Please design the nut that clamps a flared copper pipe onto a cooler's gas port. The pipe is bent and cannot rotate, so the nut turns on it. It also has to stay on the pipe when undone.

Distances run along the pipe from the root of its flare, positive towards the port:
- **Pipe:** 12.7 mm outside. The flare's back is a 45° cone out to 16.4 mm, with a 1.5 mm root radius.
- **Port:** nose tip at +0.6 mm, then a plain pilot up to 16.3 mm across. A 3/4-16 UNF male thread runs from +5.6 to +16.6 mm, and a shoulder stands at +19.6 mm.
- **Foam insulation:** ends at −20 mm.

With the nut pushed back to the foam, the flare must seat on the port before the threads meet. Installers use a 26 mm torque spanner at 50 to 62 N m. The joint holds 42 bar at 90 °C. Plan for 1,500 a year.

Two distances fix the length. The mouth is at +17.5 mm, which covers all the port's thread, about six full turns, and stays 2 mm off the shoulder. The back is at −8 mm, so the nut can retreat 12 mm; its mouth then sits at +5.5 mm, just short of the thread.

It is turned from 26 mm CW617N hexagon bar, bought stress-relieved because the nut stays in tension for years. At 62 N m, oiled, about 22 kN pulls on 300 mm² around the thread: 72 MPa, against a yield near 250.

The 12.9 mm hole guides the nut on the pipe with 0.1 mm a side. A 45° seat bears on the flare, and its inner edge has a 1.5 mm radius so that it does not cut the copper. A 17.5 mm pocket clears the flare's lip. The thread tapers out into it without a groove, which would thin the 3.5 mm wall.

The part in CadQuery (millimetres):

```python
"""Gas nut."""

import math
import cadquery as cq

BREAK = 0.3  # broken edges
HEX_CHAMFER = 30  # degrees
FLARE_R = 1.5  # at the root of a flare and on the nut's edge behind it
FLANGE = 8  # of a nut, behind the flare
POCKET = 4.5  # from the flare's root to where a nut's thread has run out
NUT_TAPER = 5  # length of a nut's round back

tube_d = 12.7  # 1/2 inch EN 12735 tube
thread_d = 19.05  # 3/4-16 UNF, SAE J513 1/2 flare
nut_af = 26  # JIS B 8607 class 2 nut, for R410A
nut_core, nut_depth, nut_hole, back_d = 17.5, 17.5, 12.9, 19  # its inside and back


def corner_r(af):
    return af / 2 / math.cos(math.radians(30))


def corner_drop(af):
    """Length of the chamfer that takes a hexagon's corners down to just inside its flats."""
    return (corner_r(af) - af / 2 + BREAK) * math.tan(math.radians(HEX_CHAMFER))


def cone_z(d):
    """Where the 45 degree back of a flare has the diameter d, from its root."""
    return (d - tube_d) / 2


mouth, drop = nut_depth, corner_drop(nut_af)
face_r, run_out = nut_af / 2 - BREAK, (thread_d - nut_core) / 2
seat_edge = (nut_hole / 2, cone_z(nut_hole))

section = [
    (nut_hole / 2, BREAK - FLANGE), (nut_hole / 2 + BREAK, -FLANGE), (back_d / 2, -FLANGE),
    (face_r, NUT_TAPER - FLANGE), (corner_r(nut_af), NUT_TAPER - FLANGE + drop),
    (corner_r(nut_af), mouth - drop), (face_r, mouth),
    (thread_d / 2 + BREAK, mouth), (thread_d / 2, mouth - BREAK), (thread_d / 2, POCKET + run_out),
    (nut_core / 2, POCKET), (nut_core / 2, cone_z(nut_core)), seat_edge,
]
hexagon = (
    cq.Workplane("XY", origin=(0, 0, -FLANGE))
    .polygon(6, 2 * corner_r(nut_af))
    .extrude(FLANGE + mouth)
)

result = (
    cq.Workplane("XZ")
    .polyline(section).close()
    .revolve(360, (0, 0, 0), (0, 1, 0))
    .edges(cq.selectors.NearestToPointSelector((0, 0, seat_edge[1])))
    .fillet(FLARE_R)
    .intersect(hexagon)
)
```
